The left side box of an air shower is closed at the top by a cover that also joins it to the roof box, admits the mains and passes on the pull when the box is hoisted. With the inner face of the outer skin, the mid-length and the top surface as datum, the stainless shell is 998 mm long inside and the roof box's side wall stands at 215.3 mm, with three M5 screws coming through it 24 mm below the top, at 0 and ±300 mm. Two M8 eye bolts stand at 108.1 mm, ±483.4 mm along, each screwed into a stiff bracket beneath, and one eye may have to bear the whole box, 850 N; an M25 mains inlet stands at 84.1 mm, 322 mm toward the entry, and 400 covers are made a year.

The cover needs a flat top for the inlet and the eyes, and upright faces to fasten to shell and roof. That is a tray turned upside down: 1.21 mm stainless steel, laser-cut and folded down on all four sides, then spot-welded into the stainless shell.

It measures 215.3 x 997.3 mm. The width brings one long flange against the roof's side wall; the length leaves 0.45 mm at each end for sliding it in.

The flanges are 36 mm deep, so the line of roof screws, 24 mm down, still has 12 mm of sheet below it. Those screws are driven from inside the roof, and M5 self-clinching nuts in 6.4 mm holes wait for them in the flange.

The eye bolts pass through plain 9 mm holes. Their thread is in weld nuts on the brackets, because 1.21 mm of sheet would hold less than one turn of M8. The inlet has a 25.2 mm hole and is clamped by its own nut.

The part in CadQuery (millimetres):

```python
"""Left box cap, drawn lying on its top: z = 0 is the top surface, and the flanges rise from it.
The origin is the cap's middle, 107.6 from the outer skin's inner face; +x points to that skin, -y to the entry."""

import cadquery as cq

SKIN = 0.91
SHEET = 1.21
TRAY_PLAY = 0.45
CLEAR = {3: 3.4, 4: 4.5, 5: 5.5, 6: 6.6, 8: 9}  # ISO 273 clearance holes
CLINCH = {4: (5.4, 7.9, 2), 5: (6.4, 8.7, 2), 6: (8.7, 11, 4)}  # self-clinching nuts: hole, body, height
WIDTH, DEPTH = 1290, 1000
COLUMN_W = 218
X_OUT, Y_END = WIDTH / 2, DEPTH / 2
X_BOX = X_OUT - COLUMN_W
X_SKIN, Y_SKIN, X_LIP = X_OUT - SKIN, Y_END - SKIN, X_BOX + SKIN
X_CAP, Y_TRAY = X_LIP + 2 * TRAY_PLAY, Y_SKIN - TRAY_PLAY
CAP_FLANGE = 36
LIFT_W = 28
LIFT_THREAD = 8
X_FITTINGS = X_OUT - COLUMN_W / 2
ROOF_SCREW_YS = (-300, 0, 300)
MAINS_Y = -322
MAINS_THREAD = 25
ISOLATOR_CLAMPS = 45
POCKET_D = 40

X_MID = (X_CAP + X_SKIN) / 2  # the cap's middle, from the cabinet's
X_MAINS = X_SKIN + SKIN - POCKET_D - ISOLATOR_CLAMPS  # above the main switch's clamps


def channel(plane, t, width, height):
    """The section of a sheet t folded up at both ends, with inner bend radius t."""
    x, bend = width / 2, 2 * t
    return (
        cq.Workplane(plane)
        .moveTo(-x, height)
        .lineTo(-x, bend)
        .tangentArcPoint((-x + bend, 0), relative=False)
        .lineTo(x - bend, 0)
        .tangentArcPoint((x, bend), relative=False)
        .lineTo(x, height)
        .lineTo(x - t, height)
        .lineTo(x - t, bend)
        .tangentArcPoint((x - bend, t), relative=False)
        .lineTo(-x + bend, t)
        .tangentArcPoint((-x + t, bend), relative=False)
        .lineTo(-x + t, height)
        .close()
    )


def fold_tray(t, length, width, height):
    """A blank with its four edges folded up and its corners notched."""
    bend = 2 * t
    sides = channel("XZ", t, length, height).extrude(width / 2 - bend, both=True)
    ends = channel("YZ", t, width, height).extrude(length / 2 - bend, both=True)
    return sides.union(ends)


def pierce(d, plane, places, origin=(0, 0, 0), reach=8):
    """Cutters for holes of diameter d at places on the plane."""
    return cq.Workplane(plane, origin=origin).pushPoints(places).circle(d / 2).extrude(reach, both=True)


def make_right_box_cap():
    length = X_SKIN - X_CAP
    roof_screws = [(y, CAP_FLANGE - 12) for y in ROOF_SCREW_YS]
    lifts = [(X_FITTINGS - X_MID, s * (Y_TRAY - SHEET - LIFT_W / 2)) for s in (-1, 1)]
    return (
        fold_tray(SHEET, length, 2 * Y_TRAY, CAP_FLANGE)
        .cut(pierce(CLINCH[5][0], "YZ", roof_screws, origin=(-length / 2, 0, 0)))
        .cut(pierce(CLEAR[LIFT_THREAD], "XY", lifts))
    )


cap = make_right_box_cap()
cap = cap.cut(pierce(MAINS_THREAD + 0.2, "XY", [(X_MAINS - X_MID, MAINS_Y)]))  # M25 mains inlet

result = cap
```
